- Lines the wall of a tube furnace's heater, directly behind the heating wire.
- Datum: the heater's axis. The wire's outer side is at radius 129 mm, and moves out by up to 3.6 mm when hot and aged.
- Six rows of ceramic spacers run the whole length, 60° apart. Each is 10 mm wide and has a groove in both flanks, 1.5 mm deep, from radius 139 to 143 mm.
- One of these parts fills the space between two rows. It goes in after the wire and spacers are built up.
- Outside lies more insulation, with an inner radius of 152 mm. End pieces leave 960 mm of length.
- Overhead, it must not sag onto the wire.
- Up to 1,250 °C, cycled daily.
- 100 a year.

Steel clips would not last behind the wire at 1,250 °C, so the strip has to hold itself. It uses the spacers' grooves: each long edge has a tongue 3.4 mm high and 1.5 mm deep that runs the full length. Overhead, the tongues carry the strip's weight.

The tongues also settle the assembly. The strip slides in from one end, along the rows. That takes play: tongues 4 mm high would fill the grooves, and full edges the space between the rows, and fibre tears on rows of separate ceramic spacers. So the tongues have 0.3 mm of play on each side, and each long edge, tongue included, stands back by 0.2 mm.

The inner face is at radius 134 mm. The wire reaches 132.6 mm at worst, so 1.4 mm is left. The play at the tongues lets an overhead strip drop by up to 0.35 mm, which still leaves 1 mm. The outer face is at 152 mm, against the next layer, which makes the strip 18 mm thick.

Ceramic fibre insulates well and stands daily cycling. The common 1,260 °C grade won't do, though: near that heat it shrinks by 2% or more, or 2.7 mm across the 135 mm between the rows, and a tongue 1.5 mm deep can leave its groove. The strip needs polycrystalline alumina fibre of the 1,600 °C grade, fired before it is cut to size, with at most 0.5% of shrinkage left at 1,250 °C. That is 0.7 mm. With 0.4 mm of play at the two edges, 0.4 mm of tongue still holds.

Vacuum forming can't give the tongues: they are too fine for it, and would catch in the mould. So the supplier vacuum-forms a 60° blank with some allowance, fires it, saws it to 960 mm, and mills both faces and the long edges, tongues included. The section is the same all along, so straight passes do it.

The part in build123d (millimetres):

```python
"""Inner strip."""

from functools import cache
from build123d import *

COIL_R = 125
ROWS = 6
SPACER_W = 10
KEY_RS, KEY_DEPTH = (14, 18), 1.5  # the undercuts that key the strips, out from the wire's middle
KEY_PLAY, EDGE_PLAY = 0.3, 0.2  # on each side of a tongue, and at each long edge: the strip slides in along the spacers
STRIP_R = 134
SEGMENT_R = 152
LINING_L = 960
CUT = Mode.SUBTRACT


def outline_of(points, plane):
    """A sketch through points (u, v), or (u, v, radius) where the corner is round."""
    with BuildSketch(plane) as outline:
        Polygon(*[point[:2] for point in points], align=None)
        for u, v, radius in (point for point in points if len(point) == 3):
            fillet(outline.vertices().sort_by_distance((u, v, 0))[0], radius)
    return outline.sketch


def lining(inside, outside, angle, length=LINING_L, middle=0):
    """A sector of the heater's wall, centred on the angle middle."""
    wall = [(inside, -length / 2), (outside, -length / 2), (outside, length / 2), (inside, length / 2)]
    revolve(outline_of(wall, Plane.XZ.rotated((0, 0, middle - angle / 2))), Axis.Z, angle)


@cache
def make_inner_strip():
    gap, tongue = SPACER_W + 2 * EDGE_PLAY, KEY_RS[1] - KEY_RS[0] - 2 * KEY_PLAY
    with BuildPart() as strip:
        lining(STRIP_R, SEGMENT_R, 360 / ROWS)
        with BuildSketch():
            with PolarLocations(COIL_R + sum(KEY_RS) / 2, ROWS, 180 / ROWS):
                Rectangle(40, gap)
                Rectangle(tongue, gap, mode=CUT)
                Rectangle(tongue, gap - 2 * KEY_DEPTH)
        extrude(amount=LINING_L / 2, both=True, mode=CUT)
    return strip.part


result = make_inner_strip()
```
